- Main carrier of a small quadcopter with four arms at right angles; one is needed.
- Datum: craft centre, x to the right arm, y to the far arm, mm.
- Each arm, along/across: motor at 208/0, with two M3 screws 19 apart on the line 45° anticlockwise from the arm, two 16 apart on the line at 135°, and its middle 8 clear; M3 standoffs at 60/±34, 133/±15.5, 187/±23 and 229/±23.
- The standoffs carry a second plate 23 above, which shares the bending.
- A 34 × 105 battery hangs below the centre, long side in y, on 16 wide straps at y = −35, 0 and 35.
- A power board above has M3 fixings at (36, ±22), (−38, 22), (−27, −49) and (−49, −27).
- A ranger looks down through the plate: 16 diameter cans at (−67, 49) and (−49, 67), M2.5 screws at (−78, 49) and (−38, 67).
- A 4.8 × 1.2 cable tie passes at (27, −27).
- Load: 11 N upward at each motor.

Everything here is a hole pattern in one plane, so the part is a flat cross, laser-cut from 1 mm aluminium 5052-H32 and deburred by hand.

Each arm is 86 mm wide at the root, where bending is greatest, and narrows to 35 mm at 173 mm out. It widens again to 58 mm to take the standoffs round the motor. A gusset fills the far left corner, because the ranger would otherwise hang in the open between two arms.

The strap slots are 19.5 × 3 mm. Their inner edges lie at x = ±17, flush with the battery's sides, so the straps pull straight up. The power board's five holes are 4.2 mm, for self-clinching standoffs that end flush with the underside. The ranger's cans get 17 mm holes.

A 32 mm hole at 76 mm along each arm saves about 2 g. It still leaves 46 mm of width there.

The model, in CadQuery:

```python
"""Lower plate."""

import math
import cadquery as cq

BEAM_W = 50
BRACE_T = 1
BRACE_R = 10
PLATE_T = 1
ARM_ANGLES = (0, 90, 180, 270)  # right, far, left, near
ARM_EDGE = [(43, 43), (83, 38), (94, 29), (173, 17.5), (184, 29), (236, 29)]  # along, across
EDGE_R = 4
MOTOR_REACH = 208
BOLT_ROWS = [(60, 34), (133, 15.5), (187, 23), (229, 23)]  # along, across
M3_CLEAR, M2_5_CLEAR = 3.4, 2.9
CLINCH_HOLE = 4.2  # for self-clinching M3 nuts and standoffs
VENT_D, VENT_AT = 32, 76  # lightening holes of the lower plate
MOUNT_SPANS = {45: 19, 135: 16}  # angle: distance between the two holes
RELIEF_D = 8
INLET_ANGLE = 225
TONGUE_POST = (54, 15.5)
POWER_POSTS = [(36, -22), (36, 22), (-38, 22)]
RANGER_REACH = 82
RANGER_ANGLE = 135
RANGER_HOLES = [(-8, -20.3), (8, 20.3)]
CAN_D = 16
CAN_HALF = 12.8
GUSSET_EDGE = [(-52, 87), (-87, 52)]  # carries the ranger
BATTERY_W = 34
STRAP_W = 16
STRAP_YS = (-35, 0, 35)
SLOT_W, SLOT_PLAY = 3, 3.5  # for straps and tie, with rounded edges
TIE_W = 4.8
TIE_ANGLE = -45
TIE_BACK = (BEAM_W / 2 + BRACE_R + BRACE_T) * math.sqrt(2) - BRACE_R - BRACE_T  # centre to outer edge of the tie's slot; the tie holds a bent brace (BRACE_) in the corner between two foam beams (BEAM_W) under the plate


def turned(x, y, angle):
    c, s = math.cos(math.radians(angle)), math.sin(math.radians(angle))
    return (x * c - y * s, x * s + y * c)


def row(count, pitch):
    return [(k - (count - 1) / 2) * pitch for k in range(count)]


ARM_BOLTS = [(x, side * y) for x, y in BOLT_ROWS for side in (-1, 1)]
FRAME_BOLTS = [turned(x, y, a) for a in ARM_ANGLES for x, y in ARM_BOLTS]
MOTOR_CENTRES = [turned(MOTOR_REACH, 0, a) for a in ARM_ANGLES]
MOUNT_HOLES = [turned(side * span / 2, 0, a) for a, span in MOUNT_SPANS.items() for side in (-1, 1)]
MOTOR_SCREWS = [turned(MOTOR_REACH + x, y, a) for a in ARM_ANGLES for x, y in MOUNT_HOLES]
RANGER_BOLTS = [turned(RANGER_REACH + x, y, RANGER_ANGLE) for x, y in RANGER_HOLES]
POWER_HOLES = POWER_POSTS + [turned(TONGUE_POST[0], side * TONGUE_POST[1], INLET_ANGLE) for side in (-1, 1)]


def cross_outline():
    arm = [(x, -y) for x, y in ARM_EDGE] + ARM_EDGE[:0:-1]
    outline = [turned(x, y, a) for a in ARM_ANGLES for x, y in arm]
    corner = 2 * len(arm)  # between the far and left arms
    return outline[:corner] + GUSSET_EDGE + outline[corner + 1:]


plate = cq.Workplane("XY").polyline(cross_outline()).close().extrude(PLATE_T).edges("|Z").fillet(EDGE_R)

for holes, d in ((FRAME_BOLTS + MOTOR_SCREWS, M3_CLEAR), (POWER_HOLES, CLINCH_HOLE), (RANGER_BOLTS, M2_5_CLEAR), (MOTOR_CENTRES, RELIEF_D),
                 ([turned(VENT_AT, 0, a) for a in ARM_ANGLES], VENT_D),
                 ([turned(RANGER_REACH, side * CAN_HALF, RANGER_ANGLE) for side in (-1, 1)], CAN_D + 1)):
    plate = plate.cut(cq.Workplane("XY").pushPoints(holes).circle(d / 2).extrude(PLATE_T))

strap_slots = (
    cq.Workplane("XY")
    .pushPoints([(x, y) for x in row(2, BATTERY_W + SLOT_W) for y in STRAP_YS])
    .slot2D(STRAP_W + SLOT_PLAY, SLOT_W, 90)
    .extrude(PLATE_T)
)
tie_slot = (
    cq.Workplane("XY")
    .pushPoints([turned(TIE_BACK - SLOT_W / 2, 0, TIE_ANGLE)])
    .slot2D(TIE_W + SLOT_PLAY, SLOT_W, TIE_ANGLE + 90)
    .extrude(PLATE_T)
)

result = plate.cut(strap_slots).cut(tie_slot)
```
